The elbow of a painting robot has a service opening, 158 mm wide and 206 mm high, with both upper corners cut off at a slant. It needs a removable cover, 400 a year. Round the opening runs a recess of 206 × 254 mm, 6.5 mm deep, whose upper corners are cut by about 43 × 41 mm. A rubber gasket, 22 mm wide and squeezed to 1.5 mm, lies on its floor. Inside is purge air at 15 kPa that must not leak. Outside there is overspray, which is wiped off with solvent, so nothing may stand proud of the housing.

A flat plate does this job, so I laser-cut it from 5 mm aluminium 5052 and paint it. With the squeezed gasket it fills the 6.5 mm recess and lies flush. The outline leaves 2 mm all round, so paint build-up doesn't jam it.

Pressure on the whole plate is 0.049 m² × 15 kPa = 730 N, only 80 N on each of nine screws. Their number comes from the gasket, which needs even pressure: no two neighbours are more than 92 mm apart.

The screws are countersunk M5, to leave no heads that catch paint. The sink is 2.9 mm deep, so 5 mm of plate still leaves about 2 mm under it. The same thickness keeps the middle from bulging more than about 0.1 mm, so the gasket's squeeze hardly changes.

The model, in CadQuery:

```python
"""Side cover."""

import cadquery as cq

T = 5
SCREW = 5
CLEAR = 5.5
SINK = 2.24

CORNERS = [(-172, -162), (30, -162), (30, 48), (-12, 88), (-130, 88), (-172, 48)]
SCREWS = [(u, v) for u in (-160, 18) for v in (-144, -52, 34)] + [(-116, 76), (-26, 76), (-71, -150)]

result = (
    cq.Workplane("XY")
    .polyline(CORNERS)
    .close()
    .extrude(T)
    .edges("|Z and (not <Y)")
    .fillet(30)
    .edges("|Z and <Y")
    .fillet(20)
    .faces(">Z")
    .workplane(origin=(0, 0, T))
    .pushPoints(SCREWS)
    .cskHole(CLEAR, SINK * SCREW, 90)
)
```
